- Holds the inner rings of two bearings against a shoulder at the rear end of a motor shaft running at 24,000 rpm.
- Shaft end: M12 x 1, left-hand. Measured back from the rearmost ring, the shaft ends at 7 mm.
- Inner ring: 12 mm bore, about 17.3 mm outside. The seal and outer ring beside it must stay free.
- Round the nut: a fixed bore of 28 mm, closed by a cover 8 mm behind the ring. The tightening tool has to reach in through this bore.
- Preload springs put a steady 100 N on the nut.
- Greased, dry and closed in.
- It has to be removable when bearings are changed; 3,000 a year are needed.

The nut sits deep in a 28 mm bore, so it must be turned from behind. A hexagon 17 mm across flats measures 19.6 mm over its corners, which leaves 4 mm all round for the wall of a socket spanner. I turn it from C45 hexagon bar, so the flats need no milling.

The full hexagon would overlap the bearing's seal. The last millimetre is therefore turned down to a 16 mm collar that touches the inner ring alone.

It is 7 mm long, level with the shaft's end and 1 mm clear of the cover. That gives about six turns of thread, far more than 100 N needs; the length serves the spanner's grip. Thread and collar face are kept square to each other so that the rings aren't tilted. Threadlocker secures it, and it is tumbled and blackened.

The part in OpenSCAD (millimetres):

```openscad
// Rear locknut. z = 0 is its rear face, level with the shaft's end; the collar meets the rearmost ring at z = 7.

$fn = 96;

EDGE = 0.3;
COLLAR_H = 1;
REAR_BORE = 12;
REAR_NUT_AF = 17;
REAR_NUT_H = 7;
REAR_NUT_COLLAR_D = 16;
eps = 0.01;

function across_corners(across_flats) = across_flats / cos(30);

module barrel(d, start, end) {
    translate([0, 0, start])
        cylinder(d = d, h = end - start);
}

module bore(d, start, end) {
    barrel(d, start - eps, end + eps);
}

module hexagon(across_flats, start, end) {
    translate([0, 0, start])
        cylinder(d = across_corners(across_flats), h = end - start, $fn = 6);
}

// A length of hexagon bar with its corners chamfered.
module hex_bar(across_flats, start, end) {
    r = (across_corners(across_flats) + EDGE) / 2;
    c = across_flats / 14;

    intersection() {
        rotate_extrude()
            polygon([
                [0, start],
                [r - c, start],
                [r, start + c],
                [r, end - c],
                [r - c, end],
                [0, end]
            ]);
        hexagon(across_flats, start, end);
    }
}

difference() {
    union() {
        hex_bar(REAR_NUT_AF, 0, REAR_NUT_H - COLLAR_H);
        barrel(REAR_NUT_COLLAR_D, 0, REAR_NUT_H);  // bears on the inner ring alone
    }
    bore(REAR_BORE, 0, REAR_NUT_H);
}
```
